Two test-tube racks, 7 kg together when full, slide from the front onto this part, which guides them and catches solvent from broken 58 mL tubes. In mm from the bay's middle (x), the cabinet's rear face (y) and the bench (z), the racks are 104 wide and 296 long, stand 4 apart at z = 105 and stop at y = 113; the bay's walls are at x = ±133.9 and y = 71.2. Support comes from a ledge at z = 117 reaching y = 93, with M4 screws at x = ±106, y = 84, from a post at x = -22, y = 262 with its top at z = 97, and from a floor at z = 11.2 that ends at y = 423. An M10x1 drain elbow enters from below at x = 32, y = 126; units up to z = 60 already stand underneath when the part goes in from the front. It meets water, alcohols, hexane, ethyl acetate and dichloromethane; make 600 a year.

Guides, sump and drain belong in one leakproof piece, so I mould it in polypropylene with 3 mm walls. It withstands the alcohols, and short spills of the other solvents.

The racks run in a well 15 mm deep and open at the front, whose rear wall stops them at y = 113. Three ridges 6 mm high form two lanes of 105.4 mm, which leaves 0.7 mm on each side of a rack.

Under each rack the floor drops another 5 mm, with 10 mm ledges left along its long sides to carry it. The two hollows join at the rear, where the drain is. Together they hold about 0.25 L, or four full tubes. The drain's boss has 9 mm of moulded M10 thread.

The rear edge lies on the ledge, the middle on the post, and the front on a skirt that reaches the floor. A rear skirt would strike the units below as the bed slides in.

The model, in CadQuery:

```python
"""Rack bed."""

from math import radians, tan
import cadquery as cq

HALF = 179
FRONT = 424
FLOOR = 10
T = 1.2
INNER = HALF - T
DECK = FLOOR + T
WALL_X = 90
BACK_Y = 70
BAY_X, BAY_HALF = (WALL_X - INNER) / 2, (WALL_X + INNER) / 2
LOW_DRAIN = cq.Vector(-12, 0, 33)
WALL, DRAFT = 3, 1
TRAY_FLOOR = 12
DRAIN_BOSS_D = 15
BED_TOP, BED_Z, SUMP_Z, WELL_HALF, WELL_Y, BED_DRAIN_Y = 120, 105, 100, 117, 113, 126
BED_SCREWS = [(BAY_X + s * 106, 84) for s in (-1, 1)]
SKIRT_END, SKIRT_LEAN, BAND_H, BAND_DEPTH = FRONT - 34.5, 3, 24, 0.4
RACK_W = 104
RACK_GAP = 4


def drafted(xs, ys, z0, z1, r, draft=DRAFT):
    """A rounded block that narrows from z0 toward z1."""
    outline = cq.Sketch().rect(xs[1] - xs[0], ys[1] - ys[0]).vertices().fillet(r)
    return (
        cq.Workplane("XY", origin=(sum(xs) / 2, sum(ys) / 2, z0))
        .placeSketch(outline)
        .extrude(z1 - z0, taper=draft)
    )


def bed_form(inset=0):
    half, well = BAY_HALF - 1 - inset, WELL_HALF + inset
    lead = (BED_TOP - BED_Z) * tan(radians(2))
    form = (
        drafted((-half, half), (BACK_Y + T + inset, FRONT - inset), DECK, BED_TOP - inset, 6.5 - inset)
        .cut(drafted((-well, well), (WELL_Y - lead - inset, FRONT + 20), BED_TOP, BED_Z - inset, 4 + inset, 2))
        .edges(">Z")
        .filter(lambda e: abs(e.Center().x) < well + 1 and e.Center().y > BACK_Y + 20)
        .fillet(2 if inset == 0 else 0.8)
    )
    inner, outer, rear, front = 12 - inset, 96 + inset, WELL_Y + 3 - inset, FRONT - 16 + inset
    notch = WELL_Y + 25 + inset
    sump = (
        cq.Sketch()
        .push([(0, (rear + front) / 2)])
        .rect(2 * outer, front - rear)
        .reset()
        .push([(0, (notch + front) / 2)])
        .rect(2 * inner, front - notch, mode="s")
        .reset()
        .vertices()
        .fillet(5)
    )
    form = form.cut(
        cq.Workplane("XY", origin=(0, 0, BED_Z - inset)).placeSketch(sump).extrude(SUMP_Z - BED_Z, taper=5)
    )
    if not inset:  # the sunk band for the name plate
        lean = tan(radians(DRAFT))
        face = cq.Plane((0, FRONT - (BED_Z - DECK) * lean, BED_Z), (1, 0, 0), (0, 1, lean))
        band = cq.Sketch().rect(2 * WELL_HALF - 6, 2 * BAND_H).vertices().fillet(6)
        form = form.cut(cq.Workplane(face).workplane(offset=-BAND_DEPTH).placeSketch(band).extrude(2))
    return form


under = BED_TOP - WALL
skirt_top = SKIRT_END - (under - DECK) * tan(radians(SKIRT_LEAN))
bed = bed_form().cut(bed_form(WALL))
for s in (-1, 1):  # the skirt stays only round the front
    bed = bed.cut(
        cq.Workplane("YZ", origin=(s * (WELL_HALF + 8), 0, 0))
        .polyline([(0, DECK), (SKIRT_END, DECK), (skirt_top, under), (0, under)])
        .close()
        .extrude(s * 20)
    )
bed = bed.cut(cq.Workplane("XY").box(2 * HALF, BACK_Y + 20, under, centered=(True, False, False)))
for x in (-RACK_W - RACK_GAP, 0, RACK_W + RACK_GAP):
    bed = bed.union(drafted((x - 1.3, x + 1.3), (WELL_Y + 32, FRONT - 24), BED_Z, BED_Z + 6, 1, 3))

drain = cq.Vector(LOW_DRAIN.x - BAY_X, BED_DRAIN_Y, SUMP_Z - TRAY_FLOOR)
boss_h = TRAY_FLOOR - WALL
boss_r = DRAIN_BOSS_D / 2
bed = (
    bed.union(cq.Workplane(obj=cq.Solid.makeCone(boss_r, boss_r + boss_h * tan(radians(DRAFT)), boss_h, drain)))
    .cut(cq.Workplane(obj=cq.Solid.makeCone(4.5, 4.2, TRAY_FLOOR, drain)))
    .cut(cq.Workplane("XY", origin=drain.toTuple()).circle(10 / 2).extrude(boss_h))
    .cut(
        cq.Workplane("XY", origin=(0, 0, BED_TOP))
        .pushPoints([(x - BAY_X, y) for x, y in BED_SCREWS])
        .circle(5.5 / 2)
        .extrude(-WALL)
    )
)

result = bed
```
